The driven wheels of a small race car robot have glued foam tyres. The rim joins tyre to hub.

- Tyre: 38.05 mm bore, 45 mm wide, held by contact adhesive over its whole width.
- Hub: a spigot of 13 mm diameter and 2.5 mm length stands out from a flat flange of 27 mm. The flange's face is 12 mm inboard of the tyre's middle, and the hub reaches it from the inboard side.
- Three M3 screws on 10.5 mm radius come from outside, with washers of 7 mm.
- Loads: 33 N at the tyre; 0.2 N m of drive.
- The wheel should be light, since the motor must speed it up at every start.
- Two are needed a year, the same for left and right. No money for moulds.

Low mass leads to plastic. The rim's volume is about 9.8 cm³, which is 10 g in ABS and 26 g in aluminium. ABS also takes contact adhesive well and turns cleanly from rod, so two rims need no mould.

The outside is a plain 38 mm cylinder, 45 mm wide, to carry the whole tyre. Its wall is 1.5 mm. The 35 mm inside lets the hub's 27 mm flange pass.

A 3 mm web joins it to the hub. It begins 10.5 mm from the inboard edge, which puts the hub's face 12 mm from the tyre's middle. The 13.1 mm bore centres on the spigot, and three 3.4 mm holes take the screws. At 0.2 N m each screw carries 200/(3 x 10.5) = 6.3 N.

The web also has nine 4 mm windows, turned 20 degrees from the screws so that they clear the washers.

The part in build123d (millimetres):

```python
"""Rear rim. Its inboard edge lies on z = 0, and z runs outward. REAR_IN and HUB_FACE are distances from the car's centre plane to that edge and to the hub's face."""

from build123d import *

M3_CLEAR = 3.4
REAR_W = 45
REAR_IN = 51.5
RIM_D = 38
RIM_BORE = 35
REAR_WINDOWS, REAR_WINDOW_D, REAR_WINDOW_R, REAR_WEB = 9, 4, 14.5, 3
HUB_FACE = 62
SPIGOT_D = 13
HUB_SCREWS, HUB_SCREW_R = 3, 10.5


def half_section(points):
    """The (radius, z) outline of a round piece, ready to revolve."""
    with BuildSketch(Plane.XZ) as section:
        with BuildLine():
            Polyline(*points, close=True)
        make_face()
    return section.sketch


def ring_points(bore, outside, low, high):
    return [(bore / 2, low), (outside / 2, low), (outside / 2, high), (bore / 2, high)]


REAR_WEB_AT, REAR_RIM_BORE = HUB_FACE - REAR_IN, SPIGOT_D + 0.1

with BuildPart() as rim:
    revolve(half_section(ring_points(RIM_BORE, RIM_D, 0, REAR_W)))
    revolve(half_section(ring_points(REAR_RIM_BORE, RIM_BORE, REAR_WEB_AT, REAR_WEB_AT + REAR_WEB)))
    with PolarLocations(HUB_SCREW_R, HUB_SCREWS):
        Hole(M3_CLEAR / 2)
    with PolarLocations(REAR_WINDOW_R, REAR_WINDOWS, 180 / REAR_WINDOWS):
        Hole(REAR_WINDOW_D / 2)

result = rim.part
```
